A furnace door turns on two pivots, each of which also brakes it so that it stays down once well open. Design the bearing piece between the fixed cheek and the moving arm.

- Distances are from the cheek's outer face. The cheek is 4 mm steel with a 6.2 mm hole.
- The arm is 4 mm stainless with a 10 mm hole, and its inner face runs at 15.25 mm.
- Inside the arm sits a disc spring, 20 × 10.2 × 0.5 mm and 1.15 mm high when free. Pressed to 0.85 mm it gives the wanted 210 N.
- Outside the arm lies a PTFE washer, 2 mm thick with a 10.5 mm bore, and then a fixed end washer.
- The door swings 90°, 50,000 times.
- With someone leaning on the open door, the arm presses sideways with 750 N.
- 2,000 a year.

Two jobs meet here: a bearing for the arm, and a spacer that sets the brake. Phosphor bronze runs against the stainless arm without seizing, as stainless on stainless could.

The thick part, 16 mm in diameter and 14.4 mm long, stands on the cheek. Its shoulder supports the disc spring's inner edge. The journal beyond it is 6.85 mm long: 4 for the arm, 2 for the PTFE and 0.85 for the spring. An M6 screw through the 6.5 mm bore can therefore be fully tightened, and the brake force stays as set.

The journal measures 9.94 mm, so the arm has 0.06 mm of play. At 750 N the bearing pressure is 750 / (9.94 × 4) = 19 MPa. Bending is greatest at the cheek, 17.25 mm from the arm's middle: 750 × 17.25 / 391 mm³ = 33 MPa, which is low for bronze.

It is turned from bar in one chucking, which keeps journal and shoulder true to each other.

The part in FreeCAD (millimetres):

```python
"""Pivot sleeve."""

import FreeCAD as App
import Part
from FreeCAD import Vector

SKIN = 1
PLATE = 4
DOOR_X = 146.5
PAN_PLAY = 0.25  # each side, so that the pan slips over the arms
ARM_X = DOOR_X - SKIN - PAN_PLAY - PLATE
JOURNAL_D = 10
SLEEVE_D = 16
SLEEVE_BORE = 6.5
CHEEK_X = 122
BRAKE_GAP, THRUST_T = 0.85, 2  # the 1.15 mm disc spring presses the arm on a PTFE washer with 210 N
SLEEVE_L, JOURNAL_L = ARM_X - BRAKE_GAP - CHEEK_X - PLATE, BRAKE_GAP + PLATE + THRUST_T

bore, r, end = SLEEVE_BORE / 2, JOURNAL_D / 2 - 0.03, SLEEVE_L + JOURNAL_L

sleeve = Part.makeCylinder(SLEEVE_D / 2, SLEEVE_L)
journal = Part.makeCylinder(r, JOURNAL_L - 0.3, Vector(0, 0, SLEEVE_L))
tip = Part.makeCone(r, r - 0.3, 0.3, Vector(0, 0, end - 0.3))
hole = Part.makeCylinder(bore, end + 2, Vector(0, 0, -1))

result = sleeve.multiFuse([journal, tip]).cut(hole).removeSplitter()
Part.show(result)
```
